- Hinge pin between the handle block of a rod cutter and the link behind it.
- Datum: the block's front face.
- Going back: block, 16 mm thick, bore Ø10; loose spacer washer, 1.6 mm; link, 10 mm thick, bore Ø10, which needs 0.4 mm of side play.
- The link pulls with 3.5 kN and turns on the pin.
- The pin must not turn in the block. A plain Ø6 screw shank can cross the bore 8 mm behind the datum, with its axis 6.5 mm from the pin's.
- It goes in from the front and must come out for service. It may stand out 10 mm in front and 20 mm behind the link.
- Oiled, and steamed at 134 °C.
- One in each of 300 cutters a year.

The pin overhangs the block, so bending sizes it. At the block's rear face 3.5 kN × 6.8 mm over 97 mm³ gives about 245 MPa on a Ø9.96 shank. 420 at 50 HRC carries that and resists wear in the link.

The shank is 28 mm long from head to shoulder, 0.4 mm more than the parts on it. A washer and lock nut on the M6 tail seat on that shoulder, so they can be fully tightened while the link stays free.

A round notch of 6.35 mm diameter is milled about 1.7 mm into the side, 8 mm from the head. The screw shank lies in it and stops both turning and sliding. An 11 mm hexagon head gives a spanner hold. The pin is turned, milled, hardened, ground and polished, with reliefs at the head and thread.

The model, in FreeCAD:

```python
"""Nose pin. Free in the link. The lock screw in its notch keeps it from turning in the handle block."""

import FreeCAD as App
import Part
from FreeCAD import Vector
from math import cos, radians, sin, sqrt

EDGE = 0.5
RUN = 0.04
UNDERCUT_W, UNDERCUT = 1.5, 0.3  # at ground shoulders
FORK_T = 16
PIN_AF, PIN_HEAD_T = 11, 6
PIN_D, PIN_THREAD, PIN_THREAD_L, RELIEF_D, RELIEF_W = 10, 6, 10, 4.6, 1.5  # M6 tails
WASHER_T = 1.6
SIDE_PLAY = 0.2
LOCK_X = 6.5
NOTCH_D = 6.35
LINK_T = 10


def corner_d(across_flats):
    return across_flats * 2 / sqrt(3)


NOSE_PIN_L = FORK_T + WASHER_T + LINK_T + 2 * SIDE_PLAY


def shank(part, *steps):
    """Turns a shank down from the part's underside at z = 0 in steps of (diameter, length)."""
    z = 0
    cylinders = []
    for d, length in steps:
        z -= length
        cylinders.append(Part.makeCylinder(d / 2, length, Vector(0, 0, z)))
    return part.multiFuse(cylinders).removeSplitter()


def hex_head(across_flats, height):
    """A hexagon head on z = 0, its corners turned off at the top."""
    r = corner_d(across_flats) / 2
    corners = [Vector(r * cos(radians(a)), r * sin(radians(a)), 0) for a in range(0, 360, 60)]
    hexagon = Part.Face(Part.makePolygon(corners + corners[:1])).extrude(Vector(0, 0, height))
    blank = Part.makeCone(r - EDGE + height, r - EDGE, height)
    blank.rotate(Vector(0, 0, 0), Vector(0, 0, 1), 30)  # seam over a flat, clear of the corners
    return hexagon.common(blank)


def linkage_pin(*steps):
    """A hexagon head, a shank, and a threaded tail whose self-locking nut seats a washer on the shank's shoulder."""
    pin = shank(
        hex_head(PIN_AF, PIN_HEAD_T),
        (PIN_D - 2 * UNDERCUT, UNDERCUT_W),
        *steps,
        (RELIEF_D, RELIEF_W),
        (PIN_THREAD, PIN_THREAD_L - RELIEF_W),
    )
    end = min(pin.Faces, key=lambda face: face.CenterOfMass.z)
    return pin.makeChamfer((PIN_THREAD - RELIEF_D) / 2, end.Edges)


notch = Part.makeCylinder(
    NOTCH_D / 2, 2 * PIN_D, Vector(LOCK_X, -PIN_D, -FORK_T / 2), Vector(0, 1, 0)
)

result = linkage_pin((PIN_D - RUN, NOSE_PIN_L - UNDERCUT_W)).cut(notch)
Part.show(result)
```
